In the toggle clamp of a 1,200 kN moulding machine, four of these links push the moving platen shut and then hold it. Each takes 300 kN in compression when the toggle is straight, every few seconds, three shifts a day. They work side by side, so a link of different length would take more or less than its share.

Each link joins two parallel 50 mm pins, 290 mm apart. One is in the rear link and the other in the moving platen. The pins run in bronze bushes, 60 mm outside, that are pressed into the link and get their oil through the pins. At both ends the link swings in a fork 60 mm wide. In the platen the fork's floor is 60 mm from the pin's centre.

The hall is warm and dusty. We make 6,000 links a year.

With 6,000 a year a pattern pays, and a link with wide eyes and a slimmer waist suits a sand casting. Ductile iron carries the load easily. The waist is 72 mm wide at mid-thickness and slightly less at the faces because of 1 degree of draft, so its section is about 71.5 x 59.6 = 4,260 mm² and sees 300,000 / 4,260 = 70 MPa.

The eyes are 100 mm across. That leaves about 20 mm of iron round each 60 mm bore to grip the pressed bush, and 10 mm to the floor of the platen's fork. Radii of 25 mm lead from the eyes into the waist.

Both side faces are milled from 4 mm of stock to a thickness of 59.6 mm, so the link has 0.2 mm on each side in its forks. The eyes are cast solid and then bored at 290 mm centres, so that the four links share the load.

The model, in build123d:

```python
"""Front link."""

from types import SimpleNamespace as Sizes
from build123d import *

DRAFT = 1
ALLOWANCE = 4
TOGGLE = Sizes(rear=230, front=290, short=115, knee=(170, 55), rear_z=305, front_z=255, head_z=120, stroke=365)
LINK = Sizes(eye=100, waist=72, small_eye=68, inner=(48, 80), middle=(80.2, 139.8), outer=(140, 172), short=95.6, bridge=((84, 137), (-8, 32)), web=(62, 115), chamber=56,
             cutter=20, oil_way=10, tooling=120)
BIG_PIN = Sizes(d=50, bush=60, half=LINK.outer[1], feeds=(-110, 110), keeper=(60, 20, 46), screws=(36, 36))
ADD, CUT = Mode.ADD, Mode.SUBTRACT
CENTRE = ((0, 0),)


def mid(width, at=0):
    return at - width / 2, at + width / 2


def extent(span):
    return span[-1] - span[0]


def pad(sketch, span, along="z", mode=ADD):
    """Extrudes a sketch between two heights along an axis. Its coordinates are (y, z), (x, z) or (x, y)."""
    low, high = sorted(span)
    plane = {"x": Plane.YZ.offset(low), "y": Plane.XZ.offset(-high), "z": Plane.XY.offset(low)}[along]
    extrude(plane.location * sketch, high - low, dir=plane.z_dir, mode=mode)


def drafted(sketch, span, along="z", parting=0, mode=ADD, floor=0):
    """Like pad, but it tapers away from the parting, a pocket twice as much; floor is the radius round its far end."""
    sense, plane = {"x": (1, Plane.YZ), "y": (-1, Plane.XZ), "z": (1, Plane.XY)}[along]
    start = sorted((*span, parting))[1]
    halves = []
    for length in (sense * (end - start) for end in span if end != start):
        half = extrude(sketch, abs(length), dir=(0, 0, 1), taper=DRAFT * (2 if mode == CUT else 1), mode=Mode.PRIVATE)
        half = half.solid().fillet(floor, half.edges().group_by(Axis.Z)[-1]) if floor else half
        halves.append(half if length > 0 else half.mirror(Plane.XY))
    add(plane.offset(sense * start).location * (Part() + halves), mode=mode)


def discs(d, at=CENTRE):
    with BuildSketch() as sketch:
        with Locations(*at):
            Circle(d / 2)
    return sketch.sketch


def grown(span, by=ALLOWANCE):
    return span[0] - by, span[1] + by


def milled(side, at, **spans):
    """A machined face of a casting: all beyond it goes, within the spans that are given."""
    spans[side[1]] = (at, 2000) if side[0] == "+" else (-2000, at)
    return Sizes(side=side.upper(), at=at, box=[spans.get(k, mid(4000)) for k in "xyz"])


def milled_pair(axis, span, **spans):
    return [milled(sign + axis, at, **spans) for sign, at in zip("-+", span)]


def machined(casting, faces):
    add(casting)
    add([Solid.make_box(*map(extent, face.box), Plane(tuple(span[0] for span in face.box))) for face in faces], mode=CUT)


def boss(d, span, along="z", at=CENTRE, mode=ADD):
    pad(discs(d, at), span, along, mode)


def bore(d, span, along="z", at=CENTRE):
    boss(d, span, along, at, CUT)


def link_outline(length, eye, waist):
    with BuildSketch() as plate:
        with Locations((0, 0), (length, 0)):
            Circle(eye / 2)
        with Locations((length / 2, 0)):
            Rectangle(length, waist)
        fillet(plate.vertices().filter_by(lambda v: abs(abs(v.Y) - waist / 2) < 0.01), eye / 4)
    return plate.sketch


FRONT_LINK = Sizes(length=TOGGLE.front, eye=LINK.eye, waist=LINK.waist, t=extent(LINK.middle), bore=BIG_PIN.bush)


def link_casting(size):
    with BuildPart() as casting:
        drafted(link_outline(size.length, size.eye, size.waist), grown(mid(size.t)))
    return casting.part


size = FRONT_LINK

with BuildPart() as link:
    machined(link_casting(size), milled_pair("z", mid(size.t)))
    bore(size.bore, mid(size.t), at=[(0, 0), (size.length, 0)])

result = link.part
```
